The fork of a swivel caster joins the swivel head to the wheel. Heights count from the floor, distances from the swivel axis.

**Head.** 26 balls of 6 mm bear on the fork from above, on a 51 mm circle with centres 142.3 mm high. 20 more hold it from below, on a circle of about 40 mm, some 6.5 mm lower. A fixed neck, up to 31 mm across, passes through the middle. A rubber ring lies on the fork outside the upper balls, out to 35 mm radius, under a fixed cap 74 mm across.

**Wheel.** The M10 axle bolt is 62.5 mm high and 38 mm behind the axis. It clamps the fork on a sleeve 46 mm long and 15 mm across. The tyre measures 125 by 37.6 mm; 2 mm grit must pass beside it.

**Load.** 800 N up with 387 N back at the axle.

Indoors, sometimes wet. 200,000 a year, from a press shop without welding.

Without welding, head and legs have to come from one blank. At 200,000 a year, drawing dies pay: 2.5 mm S355 sheet, drawn, restruck in the tracks, trimmed, pierced and zinc plated.

- Both ball tracks are pressed into the one sheet. The upper track's inner flank, at 40 degrees, runs on into the lower track, which keeps the head low. The tracks stay unhardened and will bed in a little.
- The 34 mm hole clears the neck. Outside the upper track, a flat land and a falling shoulder seat and centre the rubber ring.
- A round skirt stiffens the head's front and shelters the lower balls.
- The legs stand 46 mm apart inside, the sleeve's length, which leaves 4.2 mm beside the tyre.
- The 10.5 mm axle holes are pierced after drawing, so drawing can't shift them.

I estimate a peak of 280 MPa, to be tested, against a yield of 355. Sheet of 2 mm would see about 440.

The part in FreeCAD (millimetres):

```python
"""Fork. The origin lies on the swivel axis, level with the flat land on top, 140.9 mm above the floor; x points back, z up."""

import FreeCAD as App
import Part
from FreeCAD import Vector
from math import atan2, cos, radians, sin, sqrt, tan

WHEEL_R = 62.5
OFFSET = 38  # the axle trails the swivel axis by this
MOUNT_H = 153  # floor to the face that the caster is mounted by
BEYOND = 140  # reaches past any piece
HEX_H = 7  # a fixed hexagon between that face and the cap
FORK_T = 2.5
CAP_T = 3  # the fixed cap over the upper balls
BALL_D = 6
TRACK_PLAY = 0.15
TRACK_R = BALL_D / 2 + TRACK_PLAY / 4
TRACK_WRAP, TRACK_EDGE = 40, 4  # flank angle and edge radius of the crown's tracks
UPPER_R = 25.5
UPPER_Z = (TRACK_R + TRACK_EDGE) * cos(radians(TRACK_WRAP)) - TRACK_EDGE
LOWER_R = UPPER_R - (2 * TRACK_R + FORK_T) * sin(radians(TRACK_WRAP))
LOWER_Z = UPPER_Z - (2 * TRACK_R + FORK_T) * cos(radians(TRACK_WRAP))
CAP_WRAP = 40
CAP_BEND = 7
CAP_Z = UPPER_Z + (TRACK_R + CAP_BEND) * cos(radians(CAP_WRAP)) - CAP_BEND
CROWN_H = MOUNT_H - HEX_H - CAP_T - CAP_Z
SKIRT_R, SKIRT_H, SKIRT_SWEEP = 37, 8.5, 25
SKIRT_LEAN = 16  # the bulge runs out forward along the die's pull instead of closing in
LAND_R, SHOULDER_R, SHELF_BLEND, SHELF_SLOPE = 31.5, 8.5, 2.5, 45
FORK_W, WAIST_R, FORK_BEND = 51, 38, 4
SHELF_BOW, SHELF_Y = 2.5, FORK_W / 2 - FORK_BEND
CROWN_HOLE = 34
AXLE_Z = WHEEL_R - CROWN_H
TIP_R, TIP_AT = 19, (OFFSET - 3.5, AXLE_Z + 5.5)
FRONT_RAKE, TOE_RAKE, REAR_RAKE = 22.5, 34, 10
TOE_L, KNEE_R = 16, 80
FRONT_FOOT = (TIP_AT[0] - TIP_R * cos(radians(TOE_RAKE)),
              TIP_AT[1] - TIP_R * sin(radians(TOE_RAKE)))  # where the edges leave the tip
REAR_FOOT = (TIP_AT[0] + TIP_R * cos(radians(REAR_RAKE)), TIP_AT[1] + TIP_R * sin(radians(REAR_RAKE)))
KNEE = (FRONT_FOOT[0] - TOE_L * sin(radians(TOE_RAKE)), FRONT_FOOT[1] + TOE_L * cos(radians(TOE_RAKE)))
SHELF_Z = -FORK_T - (SHOULDER_R + SHELF_BLEND) * (1 - cos(radians(SHELF_SLOPE)))  # its underside
SHELF_X = REAR_FOOT[0] + (REAR_FOOT[1] - SHELF_Z) * tan(radians(REAR_RAKE))
AXLE_HOLE = 10.5


def chord(radius, start, end):
    """The step (x, 0, z) along an arc that turns from heading start to heading end."""
    length = 2 * radius * sin(radians(abs(end - start) / 2))
    heading = radians((start + end) / 2)
    return Vector(length * cos(heading), 0, length * sin(heading))


def bends(point, turns):
    """A run of arcs from point, each turn a (radius, start, end) as for chord; also returns where the run ends."""
    edges = []
    for radius, start, end in turns:
        middle = point + chord(radius, start, (start + end) / 2)
        after = point + chord(radius, start, end)
        edges.append(Part.Arc(point, middle, after).toShape())
        point = after
    return edges, point


def crown_form(inset):
    """All that lies under the crown's upper face, shrunk by inset: both tracks, the seal's land, the shelf."""
    lower_r = TRACK_R + FORK_T - inset
    top = Vector(0, 0, LOWER_Z + lower_r)
    track_start = Vector(LOWER_R, 0, LOWER_Z + lower_r)
    land_end = Vector(LAND_R, 0, -inset)
    tracks, land_start = bends(track_start, [
        (lower_r, 0, -TRACK_WRAP),  # lower track
        (TRACK_R + inset, -TRACK_WRAP, TRACK_WRAP),  # upper track
        (TRACK_EDGE - inset, TRACK_WRAP, 0),
    ])
    shoulder, shelf_start = bends(land_end, [
        (SHOULDER_R - inset, 0, -SHELF_SLOPE),
        (SHELF_BLEND + inset, -SHELF_SLOPE, 0),
    ])
    land = Part.LineSegment(land_start, land_end).toShape()
    rest = Part.makePolygon([
        shelf_start,
        Vector(BEYOND, 0, shelf_start.z),
        Vector(BEYOND, 0, -BEYOND),
        Vector(0, 0, -BEYOND),
        top,
        track_start,
    ])
    profile = Part.Face(Part.Wire(tracks + [land] + shoulder + rest.Edges))
    return profile.revolve(Vector(0, 0, 0), Vector(0, 0, 1), 360)


def fork_form(inset):
    """All that lies inside the untrimmed fork's outer face, shrunk by inset."""
    lean = Vector(sin(radians(SKIRT_LEAN)), 0, cos(radians(SKIRT_LEAN)))
    skirt_r, half_w = SKIRT_R - inset, FORK_W / 2 - inset
    # centre of the waist's arc, and where that arc meets the skirt
    waist_y = FORK_W / 2 + WAIST_R
    waist_x = sqrt((SKIRT_R + WAIST_R) ** 2 - waist_y ** 2)
    meet_x = waist_x * skirt_r / (SKIRT_R + WAIST_R)
    meet_y = waist_y * skirt_r / (SKIRT_R + WAIST_R)
    # halfway along that arc
    half_turn = atan2(waist_x, waist_y) / 2
    mid_x = waist_x - (WAIST_R + inset) * sin(half_turn)
    mid_y = waist_y - (WAIST_R + inset) * cos(half_turn)

    rear_x = BEYOND - SKIRT_R
    left, right = Vector(waist_x, half_w, 0), Vector(waist_x, -half_w, 0)
    left_meet, right_meet = Vector(meet_x, meet_y, 0), Vector(meet_x, -meet_y, 0)
    rear = Part.makePolygon([right, Vector(rear_x, -half_w, 0), Vector(rear_x, half_w, 0), left])
    plan = Part.Face(Part.Wire([
        Part.Arc(left, Vector(mid_x, mid_y, 0), left_meet).toShape(),
        Part.Arc(left_meet, Vector(-skirt_r, 0, 0), right_meet).toShape(),
        Part.Arc(right_meet, Vector(mid_x, -mid_y, 0), right).toShape(),
    ] + rear.Edges))
    plan.translate(Vector(0, 0, -FORK_T) - lean * BEYOND)
    form = plan.extrude(lean * (2 * BEYOND)).common(crown_form(inset))

    walls = sorted(
        [f for f in form.Faces if f.BoundBox.ZLength > SKIRT_R],
        key=lambda f: f.CenterOfMass.x,
    )[:-1]  # the rear is open
    rim = [e for f in walls for e in f.Edges if e.BoundBox.ZMin > -SKIRT_H]
    return form.makeFillet(FORK_BEND - inset, rim)


def nearest_edge(shape, point):
    """The edge whose centre lies nearest to point."""
    return min(shape.Edges, key=lambda e: (e.CenterOfMass - point).Length)


def fork_trim():
    """What trimming leaves of the drawn fork."""
    throat_x = KNEE[0] + (KNEE[1] + SKIRT_H) * tan(radians(FRONT_RAKE))
    # skirt and legs, from the side
    outline = [Vector(x, -BEYOND, z) for x, z in (
        REAR_FOOT,
        (SHELF_X, SHELF_Z),
        (SHELF_X + (SKIRT_H - SHELF_Z) * tan(radians(SKIRT_LEAN)), SKIRT_H),
        (-BEYOND, SKIRT_H),
        (-BEYOND, -SKIRT_H),
        (throat_x, -SKIRT_H),
        KNEE,
        FRONT_FOOT,
    )]
    tip = Part.Arc(outline[-1], Vector(TIP_AT[0], -BEYOND, TIP_AT[1] - TIP_R), outline[0]).toShape()
    side = Part.Face(Part.Wire(Part.makePolygon(outline).Edges + [tip])).extrude(Vector(0, 2 * BEYOND, 0))
    side = side.makeFillet(SKIRT_SWEEP, [nearest_edge(side, Vector(throat_x, 0, -SKIRT_H))])
    side = side.makeFillet(KNEE_R, [nearest_edge(side, Vector(KNEE[0], 0, KNEE[1]))])

    # the shelf's bowed edge
    low = -2 * FORK_T
    right, left = Vector(0, -SHELF_Y, low), Vector(0, SHELF_Y, low)
    bowed = Part.Arc(right, Vector(SHELF_BOW, 0, low), left).toShape()
    back = Part.makePolygon([left, Vector(-SHELF_BOW, SHELF_Y, low), Vector(-SHELF_BOW, -SHELF_Y, low), right])
    bow = Part.Face(Part.Wire([bowed] + back.Edges)).extrude(Vector(0, 0, 4 * FORK_T))
    bow.Placement = App.Placement(Vector(SHELF_X, 0, SHELF_Z), App.Rotation(Vector(0, 1, 0), SKIRT_LEAN))
    return side.fuse(bow)


crown_hole = Part.makeCylinder(CROWN_HOLE / 2, 2 * SKIRT_H, Vector(0, 0, -SKIRT_H))
axle_hole = Part.makeCylinder(AXLE_HOLE / 2, 2 * BEYOND, Vector(OFFSET, -BEYOND, AXLE_Z), Vector(0, 1, 0))

result = (
    fork_form(0)
    .cut(fork_form(FORK_T))
    .common(fork_trim())
    .cut(crown_hole)
    .cut(axle_hole)
)
Part.show(result)
```
